The last pinion of a steering servo turns the 33-tooth output wheel (module 0.5, 25 degrees, 11.25 mm away) at 2.75 : 1, and a stall puts 2.1 N m through it. It runs in grease on a fixed 2.98 mm pin at up to 202 rpm, standing on another gear whose top is the datum: the output wheel lies from 0.1 to 4.9 mm, the wheel that drives the pinion is pressed on from 5.2 to 8.2 mm, and a washer waits at 8.25 mm. A rotating cup of 5.1 mm radius, 9.2 mm away, limits its size; tooth forces of 720 and 310 N reach the pin through it, and the yearly quantity is 30,000.

With 33 teeth on the output wheel, 2.75 : 1 means 12 teeth here. They measure 7.3 mm over the tips, which clears the cup by 0.45 mm. A 3.00 mm bore leaves 1.1 mm of steel under the roots, slightly more than a tooth's height.

The pinion is 8.2 mm long and uses all but its end chamfers as a bearing. Even with both forces in line, 1,030 / (2.98 x 7.9) gives under 45 MPa on the pin.

The teeth are hobbed from end to end, then turned down to 6.7 mm over the 3 mm where the driving wheel sits. Twelve tooth flanks carry the 2.1 N m into the wheel at under 50 MPa, so the press fit only has to hold the wheel in place. The remaining 5.2 mm of full teeth cover the output wheel's 4.8 mm.

It is 16MnCr5, turned and reamed from bar and case-hardened. The bore is ground last, with the wheel on, because pressing could close it.

The part in FreeCAD (millimetres):

```python
"""Third pinion, drawn upside down: z = 0 is its top end, 8.2 mm above the gear it stands on."""

import math
import FreeCAD as App
import Part
from FreeCAD import Vector

LEAD_IN = 0.3
MODULE, TEETH, SHIFT, ADDENDUM, ANGLE, BACKLASH = 0.5, 12, 0.45, 0.85, 25, 0.015
ROOT_ROUND = 0.2  # the depth of the arc at the root, times the module
DECK_TOP = -2.9
THRUST_BOSS_H = 0.2
GEAR_GAP = 0.3
FIRST_FACE, SECOND_FACE, OUTPUT_FACE, THIRD_FACE = 1, 1.8, 4.8, 3
FIRST_Z = DECK_TOP + THRUST_BOSS_H
SECOND_WHEEL_Z = FIRST_Z + FIRST_FACE + GEAR_GAP
THIRD_Z = SECOND_WHEEL_Z + SECOND_FACE + GEAR_GAP  # it stands on the first gear's pinion
OUTPUT_Z = THIRD_Z + 0.1
THIRD_TOP_Z = OUTPUT_Z + OUTPUT_FACE + GEAR_GAP + THIRD_FACE
LENGTH = THIRD_TOP_Z - THIRD_Z
STUB_D, STUB_L = 6.7, THIRD_FACE
BORE = 3
SMALL_CHAMFER = 0.15

ORIGIN, AXIS_Z = Vector(0, 0, 0), Vector(0, 0, 1)
TIP_R = MODULE * (TEETH / 2 + ADDENDUM + SHIFT)
ROOT_R = MODULE * (TEETH / 2 - 1.25 + SHIFT)


def polar(radius, angle):
    return Vector(radius * math.cos(angle), radius * math.sin(angle), 0)


def half_tooth(radius):
    """Half the angle that an involute tooth spans at this radius."""
    pressure, pitch_r = math.radians(ANGLE), MODULE * TEETH / 2
    thickness = MODULE * (math.pi / 2 + 2 * SHIFT * math.tan(pressure)) - BACKLASH
    roll = math.acos(min(1, pitch_r * math.cos(pressure) / radius))
    return thickness / (2 * pitch_r) + math.tan(pressure) - pressure - math.tan(roll) + roll


def spline(points):
    curve = Part.BSplineCurve()
    curve.interpolate(points)
    return curve.toShape()


def toothed():
    """The pinion's outline with a tooth on +x and round roots.

    Inside the base circle the flanks are radial.
    """
    foot_r = ROOT_R + ROOT_ROUND * MODULE
    start = MODULE * TEETH / 2 * math.cos(math.radians(ANGLE))
    radii = [start + (TIP_R - start) * (k / 4) ** 1.5 for k in range(5)]
    rising, falling = ([polar(r, side * half_tooth(r)) for r in radii] for side in (-1, 1))
    foot, pitch = half_tooth(foot_r), 2 * math.pi / TEETH
    tooth = [
        Part.LineSegment(polar(foot_r, -foot), rising[0]).toShape(),
        spline(rising),
        Part.Arc(rising[-1], polar(TIP_R, 0), falling[-1]).toShape(),
        spline(falling[::-1]),
        Part.LineSegment(falling[0], polar(foot_r, foot)).toShape(),
        Part.Arc(polar(foot_r, foot), polar(ROOT_R, pitch / 2), polar(foot_r, pitch - foot)).toShape(),
    ]
    edges = [edge.rotated(ORIGIN, AXIS_Z, k * 360 / TEETH) for k in range(TEETH) for edge in tooth]
    return Part.Face(Part.Wire(edges))


def turned(profile):
    """The solid that a closed profile of (radius, z) points sweeps around the z axis."""
    points = [Vector(r, 0, z) for r, z in profile]
    return Part.Face(Part.makePolygon(points + points[:1])).revolve(ORIGIN, AXIS_Z, 360)


def running_bore(bottom, top):
    """The hole for the centre pin, chamfered at both ends."""
    radius, mouth = BORE / 2, BORE / 2 + SMALL_CHAMFER
    return turned([
        (0, bottom),
        (0, top),
        (mouth, top),
        (radius, top - SMALL_CHAMFER),
        (radius, bottom + SMALL_CHAMFER),
        (mouth, bottom),
    ])


def stub_pinion():
    """A pinion whose teeth are turned down at z = 0 to a chamfered stub with a shoulder."""
    stub_r, clear_r = STUB_D / 2, 2 * TIP_R
    waste = turned([(stub_r - LEAD_IN, 0), (stub_r, LEAD_IN), (stub_r, STUB_L), (clear_r, STUB_L), (clear_r, 0)])
    waste = waste.rotated(ORIGIN, AXIS_Z, 180 / TEETH)  # the seam lies between two teeth
    return toothed().extrude(Vector(0, 0, LENGTH)).cut(waste)


result = stub_pinion().cut(running_bore(0, LENGTH))
Part.show(result)
```
